Rollers enter a crossed roller bearing through a radial 8 mm hole in its outer ring, and this part closes that hole for good and completes the track across it, once in each of 1,500 units a year. Measured from the bearing's axis, the ring's bore is at radius 43.5 mm and its outside at 54.99; the track is a 90° groove for 5 mm rollers centred on radius 43, and a 3 mm pin, pressed into the ring from one end and parallel to the bearing's axis, crosses the hole at radius 50. Outside radius 54 the hole opens out at 20° to its own axis, as a lead-in. A passing roller presses with up to 560 N at 45°, grease must stay in, and nothing may stand out of the ring.

Every roller runs across this piece, so its track has to be as hard as the ring's and flush with it. It is turned from 100Cr6 bar and hardened, then ground to 7.99 mm, and its track is ground last to suit its own outer ring; the two then stay together.

The track follows the bearing's arc, with a notch at its bottom for the wheel. The pin fixes the depth, but the angle only to half a turn: the plug also goes in the other way round, and a track ground 0.02 mm off the plug's middle would then lie 0.04 mm out of line with the ring's. So its outer end has a drilled spot, 1 mm wide and 0.3 mm deep, 2 mm off centre along the line of the pin's hole; at grinding and at assembly alike, the spot faces the end of the ring where the pin goes in. The roller's outward push, 560 × cos 45° = 396 N, puts only 396 / 14.1 = 28 MPa of shear on the pin's two sections.

A 6 x 1 mm O-ring sits at radius 53, outside the pin, so it never has to pass the pin's hole on the way in. Its groove is 6.4 mm at the bottom, which squeezes it by 20%. The outer end stops at 54.7 mm, below the ring's surface.

CAD program (build123d, mm):

```python
"""Loading plug. It stands on its outer end. The track runs on flush across its inner end, with a notch for the wheel at its bottom.
Each plug is ground to its own outer ring, and stays with it."""

from math import radians, sqrt, tan
from build123d import *

EDGE = 0.3  # broken edges
SLIP = 0.02  # starts the track's sketch just outside the rollers' circle, so that track() takes the outer ring's side
CLOSE_SLIP = 0.01  # comes off the plug's diameter, so that it slides into its hole
PRELOAD = 0.01  # across a roller; it is set by the rollers' grade
ROLLER_CIRCLE, ROLLER_Z = 86, 12.1
ROLLER_D = 5
OUTER_LAND_D = 87
TRACK_DEPTH = (ROLLER_D - PRELOAD) / sqrt(2)
RELIEF_WIDTH = 0.8  # for the wheel at the bottom of each track
PLUG_D = 8
PLUG_END_R = 54.7
PLUG_RELIEF_ANGLE = 60
PLUG_LENGTH = PLUG_END_R - OUTER_LAND_D / 2
PLUG_RING_R = 53
PLUG_GROOVE_D, PLUG_GROOVE_WIDTH = 6.4, 1.3
DOWEL_D = 3
PLUG_PIN_R = 50
PLUG_MARK_D, PLUG_MARK_DEPTH, PLUG_MARK_X = 1, 0.3, 2  # a drill's point; it faces the end of the ring where the pin goes in
UP = (Align.CENTER, Align.CENTER, Align.MIN)


def rims(piece, *corners):
    """The circular edges round the axis at these (diameter, z) corners."""
    circles = piece.edges().filter_by(GeomType.CIRCLE)
    return [e for e in circles for d, z in corners if abs(2 * e.radius - d) < 1e-3 and (e.arc_center - Vector(0, 0, z)).length < 1e-3]


def track(land_d):
    """Corners of a 90 degree roller track with its relief, as (diameter, z) along the bearing's axis, from the lower z up."""
    way = 1 if land_d > ROLLER_CIRCLE else -1
    mouth = TRACK_DEPTH - abs(land_d - ROLLER_CIRCLE) / 2
    bottom = round(ROLLER_CIRCLE + way * 2 * TRACK_DEPTH, 1)
    neck = ROLLER_CIRCLE + way * (2 * TRACK_DEPTH - RELIEF_WIDTH)
    side = [(land_d, mouth), (neck, RELIEF_WIDTH / 2), (bottom, RELIEF_WIDTH / 2)]
    return [(d, ROLLER_Z - z) for d, z in side] + [(d, ROLLER_Z + z) for d, z in reversed(side)]


side = [(z - ROLLER_Z, PLUG_END_R - d / 2) for d, z in track(ROLLER_CIRCLE + SLIP)[:2]]
notch = 0, side[1][1] - RELIEF_WIDTH / 2 / tan(radians(PLUG_RELIEF_ANGLE / 2))
with BuildPart() as plug:
    Cylinder((PLUG_D - CLOSE_SLIP) / 2, PLUG_LENGTH, align=UP)
    chamfer(rims(plug, (PLUG_D - CLOSE_SLIP, 0)), EDGE)
    with BuildSketch(Plane.XY.offset(PLUG_END_R - PLUG_RING_R)):
        Circle(PLUG_D / 2)
        Circle(PLUG_GROOVE_D / 2, mode=Mode.SUBTRACT)
    extrude(amount=PLUG_GROOVE_WIDTH / 2, both=True, mode=Mode.SUBTRACT)
    with BuildSketch(Plane.XZ):
        Polygon(*side, notch, *[(-x, z) for x, z in reversed(side)], align=None)
    revolve(axis=Axis((0, 0, PLUG_END_R), (1, 0, 0)), mode=Mode.SUBTRACT)
    with Locations((0, 0, PLUG_END_R - PLUG_PIN_R)):
        Cylinder(DOWEL_D / 2, PLUG_D, rotation=(0, 90, 0), mode=Mode.SUBTRACT)
    with Locations((PLUG_MARK_X, 0, 0)):
        Cone(PLUG_MARK_D / 2, 0, PLUG_MARK_DEPTH, align=UP, mode=Mode.SUBTRACT)

result = plug.part
```
